- Holds a breaker's charged closing springs until a light latch shaft lets it go.
- Datum: its pivot, a 7.94 mm journal; y rearward, z up.
- Load: a 6 mm pin on the cam shaft arrives at (17.1, −30.9), moving up and slightly forward, and pushes with up to 800 N.
- Release: a half-round latch shaft, 8 mm, with its axis at (−20, 55). It may carry at most 200 N. At rest its upper half is left, and the flat rises 5° to the rear; to let go it turns up to 15°, rear edge upward.
- At rest the pawl leans on a fixed 4 mm pin at (9.8, −16.3). A return spring pulls it there from an anchor near (19, −39), by a 3 mm pin.
- 3.2 mm of axial room.
- 12,000 closings, greased, indoors.
- Quantity: 3,000 a year.

The task is to bring 800 N down to what a light shaft can release. The foot meets the pin so that the force passes the pivot at only 11.5 mm, while the tail reaches the latch shaft 58.5 mm away: 800 × 11.5 / 58.5 = 157 N.

Foot and pin are both 3 mm in radius. Over 3 mm of thickness the line pressure is about 2,600 MPa, so the pawl is 16MnCr5, case-hardened 0.4 mm deep. Inside corners are eased to at least 2.2 mm, against cracks in hardening.

A straight arm from pivot to foot would run through the rest pin. The arm therefore bends round behind it, by an elbow at (22.5, −13.5).

Foot and tail are milled, since they set the latch's bite; a 4 mm hole in the upper arm holds the piece meanwhile. The 8 mm bore is ground last.

CAD program (CadQuery, mm):

```python
"""Closing pawl. The pivot is the origin; x and y here are the brief's y and z.

CAM_AT, CLOSE_AT and FLAG_AT (the pivot) are counted from the breaker's own datum.
"""

import math
import cadquery as cq

P = cq.Vector


def polar(radius, angle):
    return P(radius * math.cos(math.radians(angle)), radius * math.sin(math.radians(angle)))


def heading(way):
    return math.degrees(math.atan2(way.y, way.x))


def swung(point, angle):
    return polar(point.Length, heading(point) + angle)


PLATE = 3  # steel plates
PRESS = {3: 2.98, 4: 3.98, 5: 4.98, 6: 5.98, 8: 7.98}  # reamed seats of pressed dowel pins
CAM_AT = P(3, 84)
JOURNAL_D = 8
CLOSE_AT = P(-20, 175)
LATCH_D = 8
CLOSE_TILT = 15
TAIL_CLEAR = 0.3
FLAG_AT = P(0, 120)
PROP_THROW, STOP_PIN_R, STOP_PIN_SET = 9, 15, 20  # the pawl's swing in degrees; radius and angle, about the cam shaft, of the pin that it holds
PROP_FOOT = CAM_AT + polar(STOP_PIN_R, STOP_PIN_SET) + polar(6, 100) - FLAG_AT
PROP_KNEE = P(-2, 26)
PROP_PIN = P(19.5, -19.5)
EASE = 2.2  # rounds the inside corners of a plate that is hardened


def tangent(eye, other):
    """The left-hand tangent from one circle (centre, radius) to another."""
    (a, ra), (b, rb) = eye, other
    side = heading(b - a) + math.degrees(math.acos((ra - rb) / (b - a).Length))
    return a + polar(ra, side), b + polar(rb, side)


def crossing(line, other):
    """The point where two lines, each given by two points, meet."""
    (a, b), (c, d) = line, other
    return a + (b - a) * ((c - a).cross(d - c).z / (b - a).cross(d - c).z)


# A pawl's tail from the knee to the half-round shaft, seen from its pivot.
# On the way back its ramp lifts the shaft's edge, and its land holds that up.
shaft = CLOSE_AT - FLAG_AT
reach, r = shaft.Length, LATCH_D / 2
face = heading(shaft) - math.degrees(math.asin(r / reach))
heel = polar((P(reach, 0) + polar(r, 90 + CLOSE_TILT)).Length - 0.15, -PROP_THROW)
ledge, tip, land, heel, root = [
    swung(p, face)
    for p in (
        P(reach - 9, 0),
        P(reach - TAIL_CLEAR, 0),
        polar(reach - TAIL_CLEAR, -0.4 * PROP_THROW),
        heel,
        P(reach - 9, -6),
    )
]

# The eyes of the lever and the tangents that join them, out to the tail and back
foot = (PROP_FOOT, 3)
elbow = (P(22.5, -13.5), 6)
pivot = (P(0, 0), 8)
knee = (PROP_KNEE, 4.5)
tail = (swung(P(reach - 9, -3.2), face), 3.1)

foot_out, elbow_out = tangent(foot, elbow), tangent(elbow, pivot)
pivot_out, knee_out = tangent(pivot, knee), tangent(knee, tail)
tail_back, knee_back = tangent(tail, knee), tangent(knee, pivot)
pivot_back, elbow_back = tangent(pivot, elbow), tangent(elbow, foot)

# Inside corners
elbow_in = crossing(foot_out, elbow_out)
knee_in = crossing(pivot_out, knee_out)
tail_in = crossing((heel, root), tail_back)
pivot_in = crossing(knee_back, pivot_back)
corners = [elbow_in, knee_in, tail_in, pivot_in]

# The low step up to the tail's face is eased by an arc that ends on its edge
along = (knee_out[1] - knee_out[0]).normalized()
to_ledge = ledge - knee_out[0]
rise = along.cross(to_ledge).z
step = knee_out[0] + along * (to_ledge.dot(along) - math.sqrt(rise * (2 * EASE - rise)))

result = (
    cq.Workplane("XY")
    .moveTo(foot_out[0].x, foot_out[0].y)
    .lineTo(elbow_in.x, elbow_in.y)
    .lineTo(elbow_out[1].x, elbow_out[1].y)
    .tangentArcPoint(pivot_out[0], relative=False)
    .lineTo(knee_in.x, knee_in.y)
    .lineTo(step.x, step.y)
    .tangentArcPoint(ledge, relative=False)
    .lineTo(tip.x, tip.y)
    .lineTo(land.x, land.y)
    .lineTo(heel.x, heel.y)
    .lineTo(tail_in.x, tail_in.y)
    .lineTo(tail_back[1].x, tail_back[1].y)
    .tangentArcPoint(knee_back[0], relative=False)
    .lineTo(pivot_in.x, pivot_in.y)
    .lineTo(pivot_back[1].x, pivot_back[1].y)
    .tangentArcPoint(elbow_back[0], relative=False)
    .lineTo(elbow_back[1].x, elbow_back[1].y)
    .tangentArcPoint(foot_out[0], relative=False)
    .close()
    .moveTo(0, 0)
    .circle(JOURNAL_D / 2)
    .moveTo(PROP_PIN.x, PROP_PIN.y)
    .circle(PRESS[3] / 2)
    .moveTo(PROP_KNEE.x, PROP_KNEE.y)
    .circle(4 / 2)  # the last hole holds it for milling
    .extrude(PLATE)
    .edges("|Z")
    .filter(lambda e: any((e.Center() - P(c.x, c.y, PLATE / 2)).Length < 0.01 for c in corners))
    .fillet(EASE)
)
```
